At the point where a welding robot's bend and twist axes cross at right angles, one body carries the twist drive and a pair of greased mitre gears, and swings ±130° from the forearm's line between fork cheeks whose inner faces are 35 mm to either side. From that point, the bend reducer's Ø50 output face lies 24 mm to the right, with eight M5 threads on Ø33 and two holes for Ø5 dowels at the top and bottom of the circle; a bearing sleeve with a Ø42 pilot and Ø56 flange seats 28 mm to the left; the twist reducer seats 66 mm below, with a Ø50 pilot 22 mm long and eight M3 screws on Ø56; and a Ø32 bearing sits from 26 to 36 mm below. Four M3 screws on Ø50 hold the sleeve. A lid closes the top, 40 mm up, with four M3 screws at 46 × 50 mm and an O-ring of 38 × 1.5 mm. At the bend's zero, with the twist axis along the forearm, a Ø5 setting pin comes through the right cheek 33 mm behind and 24 mm below the crossing point; at the twist's zero a 4 mm key lies in the left rim of the neck. The fork's throat is 72 mm behind, the bend drive peaks at 51 N m, and 200 bodies are made a year.

Five of the six sides carry seats, seals or threads, so a casting would still need machining nearly all round. The body is milled from a 6061 block from five sides.

It is 66 mm wide, which leaves 2 mm to each cheek, and 76 mm deep. The Ø65 neck below swings at √(32.5² + 66²) ≈ 74 mm, but at 130° its rim is only 67 mm back, clear of the throat.

A Ø42 bore comes in from the left and stops 6 mm short of the bend reducer's face. The eight M5 screws clamp that 6 mm floor; their heads need 41.5 mm and just fit in the bore. At 7.5 kN each and friction of 0.1, they hold 8 × 7,500 × 0.1 × 0.0165 = 99 N m, about twice the peak. The dowel holes go through the same floor, so an anvil in the bore can take the pressing force.

A Ø34 bore from the top makes the gear room, with an O-ring groove round it. Two M5 holes at the back let grease in and out.

CAD program (build123d, mm):

```python
"""Wrist body."""

import math
from typing import NamedTuple
from build123d import *

FIT = 0.04  # off a pilot's or shaft's diameter
TIGHT = 0.02  # added to the bearing's seat, for retaining compound, and taken off the dowels' holes
LEAD_IN = 0.5
STOCK = 3  # on cast faces that are machined
POINT = 0.3  # a drill's cone, in diameters
RING_DEPTH, RING_WIDTH = 0.78, 1.35  # of an O-ring's groove, in cords
FLOAT = 0.3  # between a loose bearing and its shoulder
SLOT_PLAY = 0.5  # each way along a dowel's slot
ZERO_KEY = 12
ZERO_DEPTH = 16
THREAD = {2: 0.4, 2.5: 0.45, 3: 0.5, 4: 0.7, 5: 0.8, 6: 1, 8: 1.25, 10: 1.5, 12: 1.75, 16: 2}
CLEARANCE = {2: 2.4, 2.5: 2.9, 3: 3.4, 4: 4.5, 5: 5.5, 6: 6.6, 8: 9, 10: 11, 12: 13.5, 16: 18}
COUNTERBORE = {2: 4, 3: 6, 4: 8, 5: 9.5, 6: 11}
COUNTERSINK = {3: 6.8}
SIDES = {"+X": (1, 0, 0), "-X": (-1, 0, 0), "+Y": (0, 1, 0), "-Y": (0, -1, 0), "+Z": (0, 0, 1), "-Z": (0, 0, -1)}
DOWN = (Align.CENTER, Align.CENTER, Align.MAX)
CENTRE = ((0, 0),)


def polar(r, angle, about=(0, 0)):
    return (about[0] + r * math.cos(math.radians(angle)), about[1] + r * math.sin(math.radians(angle)))


def ring(circle, count, start=0, about=(0, 0)):
    return tuple(polar(circle / 2, start + 360 * k / count, about) for k in range(count))


def grid(w, h, about=(0, 0)):
    return tuple((about[0] + i * w / 2, about[1] + j * h / 2) for i in (-1, 1) for j in (-1, 1))


def way(side):
    return 1 if side[0] == "+" else -1


def spot(side, level, point=(0, 0)):
    """A point on a face that looks to that side; the point's two numbers are the other two axes, in order."""
    a, b = point
    return {"X": (level, a, b), "Y": (a, level, b), "Z": (a, b, level)}[side[1]]


def facing(side, level, point=(0, 0)):
    return Plane(spot(side, level, point), x_dir=(0, 1, 0) if side[1] == "X" else (1, 0, 0), z_dir=SIDES[side])


class Cut(NamedTuple):
    """A machined feature that goes in from one side: face, spigot, pocket, keyway, slot, seat, lead-in, groove, drill, sink, countersink, ream, tap, or thread (in a bored hole)."""
    kind: str
    side: str
    level: float
    points: tuple
    d: float  # with a size: twice the corner radius
    depth: float
    inner: float = 0  # the hole that is there before; on a spigot, the spigot; on a countersink, its mouth
    size: tuple = None
    through: bool = False
    fine: float = 0  # the pitch of a fine thread
    line: object = None  # of a groove or slot: gives the face whose edge lies so far outside its middle

    @property
    def pitch(self):
        return self.fine or THREAD[self.d]


def ring_room(side, level, o_ring, at):
    """The counterbore for an O-ring (bore, cord) round a pilot."""
    bore, cord = o_ring
    return Cut("pocket", side, level, (at,), bore + 2 * RING_WIDTH * cord, RING_DEPTH * cord, bore - 2 * STOCK)


def groove(side, level, cord, line, at=(0, 0)):
    """The groove for an O-ring in a flat face."""
    return Cut("groove", side, level, (at,), RING_WIDTH * cord, RING_DEPTH * cord, line=line)


def round_groove(side, level, o_ring):
    bore, cord = o_ring
    return groove(side, level, cord, lambda out: Face(Wire.make_circle((bore + cord) / 2 + out)))


def keyway(side, level, radii, about=(0, 0), sign=1, width=ZERO_KEY, depth=ZERO_DEPTH):
    """A radial slot H7, from its round end out through the rim. The twist has one in the neck and one in the tool flange; at its zero a setting key h6 lies on the flanks of both."""
    start, end = radii[0], radii[1] + width / 2
    return Cut("keyway", side, level, ((about[0] + sign * (start + end) / 2, about[1]),), 0.87 * width, depth, size=(end - start, width))


class Pins(NamedTuple):
    """A pattern of dowels ISO 2338, pressed by half their length into one piece; the other piece slides over them."""
    points: tuple
    d: float
    length: float

    def reamed(self, side, level):
        return [Cut("ream", side, level, self.points, self.d, self.length / 2 + 0.5)]

    def slotted(self, side, level, play=FIT):
        """In the piece that slides over two dowels: a reamed hole places it on the second, and a slot that points at this hole clocks it on the first"""
        (first, second), (hole,) = self.points, self.reamed(side, level)
        x, y, _ = facing(side, level, first).to_local_coords(Vector(spot(side, level, second))).normalized() * SLOT_PLAY
        slot = Cut("slot", side, level, (first,), self.d + play, hole.depth, line=lambda out: hull((-x, -y), out, (x, y), out))
        return [hole._replace(points=(second,)), slot]

    def about(self, a, b):
        return self._replace(points=tuple((x + a, y + b) for x, y in self.points))

    def on(self, frame, side, level):
        """The dowels' places in a face on that level."""
        return [frame * facing(side, level - way(side) * self.length / 2, p).location for p in self.points]


class Bolts(NamedTuple):
    """A pattern of screws; grip is what lies between the head and the thread."""
    points: tuple
    size: float
    length: float
    grip: float
    standard: str = "ISO4762"

    def clear(self, side, level, sink=0):
        hole = Cut("drill", side, level - way(side) * sink, self.points, CLEARANCE[self.size], self.grip, through=True)
        if self.standard == "ISO10642":
            return [hole._replace(kind="countersink", inner=COUNTERSINK[self.size])]
        return [Cut("sink", side, level, self.points, COUNTERBORE[self.size], sink), hole] if sink else [hole]

    def tapped(self, side, level, through=0):
        depth = through or self.length - self.grip + 1.5 * THREAD[self.size] + 0.5
        return [Cut("tap", side, level, self.points, self.size, depth, through=bool(through))]

    def about(self, a, b):
        return self._replace(points=tuple((x + a, y + b) for x, y in self.points))

    def on(self, frame, side, level):
        """The screws' places, with their heads on that level."""
        return [frame * facing(side, level, p).location for p in self.points]


def outline(corners, plane=Plane.XY):
    """A face through corners (u, v); a third number rounds the corner, or chamfers it if it is negative."""
    corners, ends = [c for c, before in zip(corners, corners[-1:] + corners) if math.dist(c[:2], before[:2]) > 1e-6], []
    for k, corner in enumerate(corners):
        here, size = Vector(*corner[:2]), corner[2] if len(corner) > 2 else 0
        back, on = ((Vector(*corners[i % len(corners)][:2]) - here).normalized() for i in (k - 1, k + 1))
        half = math.radians(back.get_angle(on)) / 2
        cut = size / math.tan(half) if size > 0 else -size
        crown = here + (back + on).normalized() * (size / math.sin(half) - size) if size > 0 else None
        ends.append((here + back * cut, crown, here + on * cut))
    edges = []
    for (a, crown, b), (following, _, _) in zip(ends, ends[1:] + ends[:1]):
        if (b - a).length > 1e-6:
            edges.append(Edge.make_line(a, b) if crown is None else Edge.make_three_point_arc(a, crown, b))
        if (following - b).length > 1e-6:
            edges.append(Edge.make_line(b, following))
    face = Face(Wire(edges))
    return plane * (face if face.normal_at().Z > 0 else -face)


def turned(profile, at=Plane.XY, mode=Mode.ADD):
    """Revolves a profile of (radius, height) about the plane's normal."""
    revolve(at * outline(profile, Plane.XZ), Axis(at.origin, at.z_dir), mode=mode)


def hull(a, ra, b, rb, plane=Plane.XY):
    """Two circles and their tangents."""
    span = math.dist(a, b)
    heading, flare = math.degrees(math.atan2(b[1] - a[1], b[0] - a[0])), math.degrees(math.acos((ra - rb) / span))
    first = Edge.make_three_point_arc(polar(ra, heading + flare, a), polar(ra, heading + 180, a), polar(ra, heading - flare, a))
    second = Edge.make_three_point_arc(polar(rb, heading - flare, b), polar(rb, heading, b), polar(rb, heading + flare, b))
    return plane * Face(Wire([first, Edge.make_line(first @ 1, second @ 0), second, Edge.make_line(second @ 1, first @ 0)]))


def rounded_box(w, h, r, at=(0, 0), plane=Plane.XY):
    return outline([(at[0] + i * w / 2, at[1] + j * h / 2, r) for i, j in ((-1, -1), (1, -1), (1, 1), (-1, 1))], plane)


def cutter(cut):
    r, depth = cut.d / 2, cut.depth + (0.2 if cut.through else 0)
    with BuildPart() as tool:
        if cut.kind == "groove":
            extrude(cut.line(r), -depth)
            extrude(cut.line(-r), -depth, mode=Mode.SUBTRACT)
        elif cut.kind == "slot":
            extrude(cut.line(r), -depth)
        elif cut.kind == "lead-in" and cut.size:
            extrude(rounded_box(*(v + 2 * LEAD_IN for v in cut.size), r + LEAD_IN), -depth, taper=45)
        elif cut.size:
            extrude(rounded_box(*cut.size, r), -depth)
        elif cut.kind == "spigot":
            turned([(0, 0), (r, 0), (r, -depth), (cut.inner / 2, -depth), (cut.inner / 2, -STOCK, -LEAD_IN), (0, -STOCK)])
        elif cut.kind == "seat":
            turned([(0, 0), (r + LEAD_IN, 0), (r, -LEAD_IN), (r, -depth), (0, -depth)])
        elif cut.kind == "lead-in":
            turned([(0, 0), (r + LEAD_IN, 0), (r - LEAD_IN, -depth), (0, -depth)])
        elif cut.kind == "countersink":
            turned([(0, 0), (cut.inner / 2, 0), (r, r - cut.inner / 2), (r, -depth), (0, -depth)])
        elif cut.kind == "tap" and not cut.through:
            core, floor = r - cut.pitch / 2, depth + 2 * cut.pitch
            turned([(0, 0), (r, 0), (r, -depth), (core, -depth), (core, -floor), (0, -floor - 2 * core * POINT)])
        elif cut.kind in ("drill", "ream") and not cut.through:
            turned([(0, 0), (r, 0), (r, -depth), (0, -depth - cut.d * POINT)])
        else:
            Cylinder(r, depth, align=DOWN)
    return tool.part


def machined(cuts, turn=Location()):
    tools = [turn * facing(cut.side, cut.level, p).location * tool for cut in cuts for tool in [cutter(cut)] for p in cut.points]
    if tools:
        add(tools, mode=Mode.SUBTRACT)


class Wave(NamedTuple):
    """Strain wave reducer with crossed roller bearing; the flange runs from z = 0, the output looks toward +z."""
    name: str
    flange: float
    flange_t: float
    rear: float
    back: float
    front: float
    nose: float
    output: float
    out: float
    spline: float
    shaft: float
    shaft_l: float
    bore: float
    case_bolts: Bolts
    out_bolts: Bolts
    ratio: int
    grams: int


BEND_RING = ring(33, 10, 90)
BEND_PINS = Pins(BEND_RING[::5], 5, 12)
BEND_HD = Wave("flat strain wave reducer size 20, 80:1, 24 Nm, input shaft on two ball bearings", 70, 6, 0, 0, 57, 21, 50, 24, 49, 8, 13, 0,
               Bolts(ring(64, 8, 22.5), 3, 12, 6), Bolts(tuple(p for p in BEND_RING if p not in BEND_PINS.points), 5, 12, 6), 80, 520)
TWIST_HD = Wave("flat strain wave reducer size 17, 50:1, 11 Nm", 62, 11, 50, 22, 0, 11, 48, 16, 42, 8, 55, 0,
                Bolts(ring(56, 8, 22.5), 3, 16, 11), Bolts(ring(37, 8, 22.5), 3, 10, 5), 50, 460)
BEARING_6201 = (12, 32, 10, 18.4)
BEND_SEAT = 42
BEND_ZERO_AT = (24, 33)  # on the wrist body; at the bend's zero one setting pin goes through the right cheek, under its cover, into this hole
WRIST_HALF, WRIST_DEEP, WRIST_CORNER, WRIST_TOP, WRIST_BOTTOM = 33, 76, 8, 40, -56
WRIST_NECK_R = 32.5
TWIST_SEAT = -66
BEND_FACE = BEND_SEAT + BEND_HD.flange_t - BEND_HD.out
SLEEVE_SEAT, SLEEVE_PILOT, SLEEVE_FLANGE = -28, 42, 56
SLEEVE_BOLTS = Bolts(ring(50, 4, 45), 3, 10, 5)
WRIST_LID_BOLTS = Bolts(grid(46, 50), 3, 8, 2)
TWIST_BEARING_Z = -36  # it carries the wave generator's shaft close behind the mitre gear
MITRE_ROOM, WRIST_LID_RING, SLEEVE_RING = 34, (38, 1.5), (SLEEVE_PILOT, 1)
SLEEVE_RING_H = RING_DEPTH * SLEEVE_RING[1]
WRIST_PLUGS = Bolts(((0, 28), (0, -21)), 5, 6, 0, "ISO4026")
TWIST_KEY = 4  # the twist's setting key is stepped, from the neck down to the flange
WRIST_CUTS = [
    keyway("-Z", TWIST_SEAT, (27, WRIST_NECK_R), sign=-1, width=TWIST_KEY, depth=9),
    Cut("seat", "-Z", TWIST_SEAT, CENTRE, TWIST_HD.rear, TWIST_HD.back + 1),
    *TWIST_HD.case_bolts.tapped("-Z", TWIST_SEAT),
    Cut("seat", "-Z", TWIST_SEAT + TWIST_HD.back + 1, CENTRE, BEARING_6201[1] + TIGHT, TWIST_BEARING_Z + BEARING_6201[2] + FLOAT - TWIST_SEAT - TWIST_HD.back - 1),
    Cut("pocket", "-Z", TWIST_BEARING_Z + BEARING_6201[2], CENTRE, 29, 13, through=True),
    Cut("pocket", "+Z", WRIST_TOP, CENTRE, MITRE_ROOM, 54, through=True),
    round_groove("+Z", WRIST_TOP, WRIST_LID_RING),
    *WRIST_LID_BOLTS.tapped("+Z", WRIST_TOP),
    Cut("pocket", "+X", WRIST_HALF, CENTRE, BEND_HD.front + 2, WRIST_HALF - BEND_FACE - 2),
    Cut("seat", "+X", BEND_FACE + 2, CENTRE, BEND_HD.output, 2),
    *BEND_HD.out_bolts.clear("+X", BEND_FACE),
    Cut("ream", "+X", BEND_FACE, BEND_PINS.points, BEND_PINS.d - TIGHT, BEND_HD.out_bolts.grip, through=True),
    Cut("ream", "+X", WRIST_HALF, (BEND_ZERO_AT,), BEND_PINS.d, 6),
    Cut("pocket", "-X", -WRIST_HALF, CENTRE, SLEEVE_FLANGE + 1, WRIST_HALF + SLEEVE_SEAT),
    ring_room("-X", SLEEVE_SEAT, SLEEVE_RING, (0, 0)),
    Cut("seat", "-X", SLEEVE_SEAT + SLEEVE_RING_H, CENTRE, SLEEVE_PILOT, BEND_FACE - BEND_HD.out_bolts.grip - SLEEVE_SEAT - SLEEVE_RING_H),
    *SLEEVE_BOLTS.tapped("-X", SLEEVE_SEAT),
]
WRIST_HOLES = [Cut("drill", "+Y", WRIST_DEEP / 2, WRIST_PLUGS.points, WRIST_PLUGS.size - THREAD[WRIST_PLUGS.size], 25, through=True), *WRIST_PLUGS.tapped("+Y", WRIST_DEEP / 2)]

with BuildPart() as body:
    with BuildSketch(Plane.XY.offset(WRIST_BOTTOM)):
        RectangleRounded(2 * WRIST_HALF, WRIST_DEEP, WRIST_CORNER)
    extrude(amount=WRIST_TOP - WRIST_BOTTOM)
    with BuildSketch(Plane.XY.offset(TWIST_SEAT)):
        Circle(WRIST_NECK_R)
    extrude(amount=WRIST_BOTTOM - TWIST_SEAT)
    machined([*WRIST_CUTS, *WRIST_HOLES])

result = body.part
```
